Bottles and shakers in a table caddy stand on this part, which also ties the caddy's high left rim to its low right rim. It lies across nine 3 mm wires that rest on the table, 20.5 mm apart, from 86 mm left to 78 mm right of the caddy's middle. Both rims are 3.8 mm wires, centred 101 mm either side of the middle, 69 mm above the table on the left and 47 mm on the right; the part is welded inside them, and its ends must not stand above them. A 3 mm post stands on it 39.65 mm right of the middle. It may carry the full 20 N of contents on the table and 7 N at mid-span when lifted, it settles 0.6 mm into the wires below during welding, and 120,000 are needed a year for indoor use with daily wiping.

The two rim heights decide the shape: a flat U with its right leg 22 mm shorter than the left. It is 3 mm C10C wire, the same gauge as the wires it crosses, which suits resistance welding. On the table the supports are so close that 20 N between two of them gives only 20 × 20.5 / 4 / 2.65 = 39 MPa. Lifted, 7 N in the middle of its 191 mm base gives 7 × 191 / 4 / 2.65 = 126 MPa, under half the yield of about 260 MPa.

At this volume a CNC wire former bends it from coil. Both bends have a 5 mm centre-line radius, so the inside stays above one wire diameter. The legs lean out by 2.5° and widen the bays toward the top.

The settling has to be allowed for in the legs. Each runs 2.4 mm past the centre of its rim; after the wire drops 0.6 mm, 1.8 mm is left, just below the top of a 3.8 mm rim. The free tips are chamfered by 0.4 mm.

The part in FreeCAD (millimetres):

```python
"""Low long rib, with its left leg at -x.

The origin is at the caddy's middle, on the centre line of the base: 4.45 mm above the table before welding.
"""

from math import cos, radians, sin, tan
import FreeCAD as App
import Part
from FreeCAD import Vector

RIB_D = 3                               # ribs and posts
RIM_D = 3.8                             # rims, rails and handle
RIB_R = 5                               # bend radii, on the centre line
CHAMFER = 0.4                           # on the ends that stay free
BITE = 0.05                             # in the jig
SINK = RIB_D / 5                        # in welding
TOUCH = (RIB_D + RIM_D) / 2 - BITE      # between the centres of a thin and a thick wire
WIDTH = 202                             # between the centres of the two rims, along x here
RIM_Z = 69
LOW_RIM_Z = 47
LEAN = 2.5                              # the walls open upward
TIP = 1.8                               # uprights run on past their weld, and end about level with the top of the rim
LONG_TIP = TIP + SINK                   # on the long ribs and their posts, which settle
CROSS_Z = RIB_D / 2                     # the cross ribs lie on the table
LONG_Z = CROSS_Z + RIB_D - BITE         # the long ribs lie on them


def rib_line(span, floor_z, start_rim_z, end_rim_z, tip):
    """Centre line of a U in the xz plane, whose leaning legs touch the inside of two rims."""
    slope = tan(radians(LEAN))
    at_rim = span / 2 - TOUCH / cos(radians(LEAN))

    def leg(side, height):
        return [(side * (at_rim - height * slope), 0, 0), (side * (at_rim + tip * slope), 0, height + tip)]

    return leg(-1, start_rim_z - floor_z)[::-1] + leg(1, end_rim_z - floor_z)


def bend(before, corner, after, radius):
    """Arc that rounds the corner between two straight runs."""
    back = (before - corner).normalize()
    ahead = (after - corner).normalize()
    half = back.getAngle(ahead) / 2
    setback = radius / tan(half)
    middle = corner + (back + ahead).normalize() * (radius / sin(half) - radius)
    return Part.Arc(corner + back * setback, middle, corner + ahead * setback)


LOW_LONG_RIB = rib_line(WIDTH, LONG_Z, RIM_Z, LOW_RIM_Z, LONG_TIP)
corners = [Vector(*point) for point in LOW_LONG_RIB]

left_bend = bend(*corners[:3], RIB_R)
right_bend = bend(*corners[1:], RIB_R)
path = Part.Wire([
    curve.toShape()
    for curve in (
        Part.LineSegment(corners[0], left_bend.StartPoint),
        left_bend,
        Part.LineSegment(left_bend.EndPoint, right_bend.StartPoint),
        right_bend,
        Part.LineSegment(right_bend.EndPoint, corners[3]),
    )
])
profile = Part.Wire([Part.makeCircle(RIB_D / 2, corners[0], corners[1] - corners[0])])

rib = path.makePipeShell([profile], True, False)
end_edges = [edge for face in rib.Faces if isinstance(face.Surface, Part.Plane) for edge in face.Edges]
rib = rib.makeChamfer(CHAMFER, end_edges)

result = rib
Part.show(result)
```
